Six pairs of posts set how far a stamping die closes. This is the lower post of a pair.

- It stands on a ground steel plate, over an M8 threaded hole 18 mm deep.
- Its top must be level with the die face, 45 mm above that plate. All six in a die must be equal in height.
- The post that comes down on it has a flat end, a ring of 28 mm outside and 14 mm inside diameter, on the same axis.
- Normally the two just touch. If the press is set too low, its full 600 kN lands on the six pairs, 100 kN each.
- The nearest plate edge is 33 mm from the axis.
- Oil mist, 120 closings a minute.
- Needed: 72 a year.

The overload decides the section. I make the post 30 mm in diameter with a 1 mm chamfer at the top, which leaves a 28 mm end face to match its partner. A 14 mm counterbore takes the screw head. The contact ring is then π/4 × (28² − 14²) = 462 mm², and 100 kN gives 216 N/mm². C45 carries that without hardening, as long as the posts share the load.

The counterbore is 10 mm deep, so an 8 mm high M8 head lies 2 mm below the face and never gets struck. A 9 mm hole runs through the remaining 35 mm, and an M8 × 50 screw reaches 15 mm into the plate.

The post is turned and drilled from bar. The six for one die are then ground together to 45 mm, since a single long post would take the load alone.

CAD program (build123d, mm):

```python
"""Lower stop post."""

from build123d import *

TRAVEL = 3.5
PARALLEL_T = 30
LOWER_T = 55
DIE_BACK_T = 20
DIE_T = 25
UPPER_T, PUNCH_BACK_T, HOLDER_T, GAP, STRIPPER_BACK_T, STRIPPER_T = 50, 16, 20, 4, 18, 22
Z_SHOE = PARALLEL_T + LOWER_T
Z_DIE = Z_SHOE + DIE_BACK_T
Z_FACE = Z_DIE + DIE_T
Z_HOLDER = UPPER_T + PUNCH_BACK_T
Z_STRIPPER_BACK = Z_HOLDER + HOLDER_T + GAP
Z_STRIPPER = Z_STRIPPER_BACK + STRIPPER_BACK_T
Z_STRIPPER_FACE = Z_STRIPPER + STRIPPER_T
SHUT_HEIGHT = Z_FACE + Z_STRIPPER_FACE - TRAVEL
SCREW = {4: (0.7, 4.5, 8, 5), 5: (0.8, 5.5, 9.5, 5.5), 6: (1, 6.6, 11, 7), 8: (1.25, 9, 14, 9), 12: (1.75, 13.5, 20, 13)}
STOP_D, LOWER_STOP_H = 30, Z_FACE - Z_SHOE
UPPER_STOP_H = SHUT_HEIGHT - Z_FACE - UPPER_T
STOP_SINK = {LOWER_STOP_H: 10, UPPER_STOP_H: 11.5}
BASE = (Align.CENTER, Align.CENTER, Align.MIN)


def holes(points, d, z0, z1):
    if points:
        with Locations(*[(x, y, min(z0, z1)) for x, y in points]):
            Cylinder(d / 2, abs(z1 - z0), align=BASE, mode=Mode.SUBTRACT)


def turned_part(profile):
    """Revolves a profile of (diameter, z) corners about z."""
    with BuildSketch(Plane.XZ) as sketch:
        Polygon(*[(d / 2, z) for d, z in profile], align=None)
    revolve(sketch.sketch, Axis.Z)


height = LOWER_STOP_H

with BuildPart() as part:
    turned_part([(0, 0), (STOP_D, 0), (STOP_D, height - 1), (STOP_D - 2, height), (0, height)])
    holes([(0, 0)], SCREW[8][1], 0, height)
    holes([(0, 0)], SCREW[8][2], height - STOP_SINK[height], height)

result = part.part
```
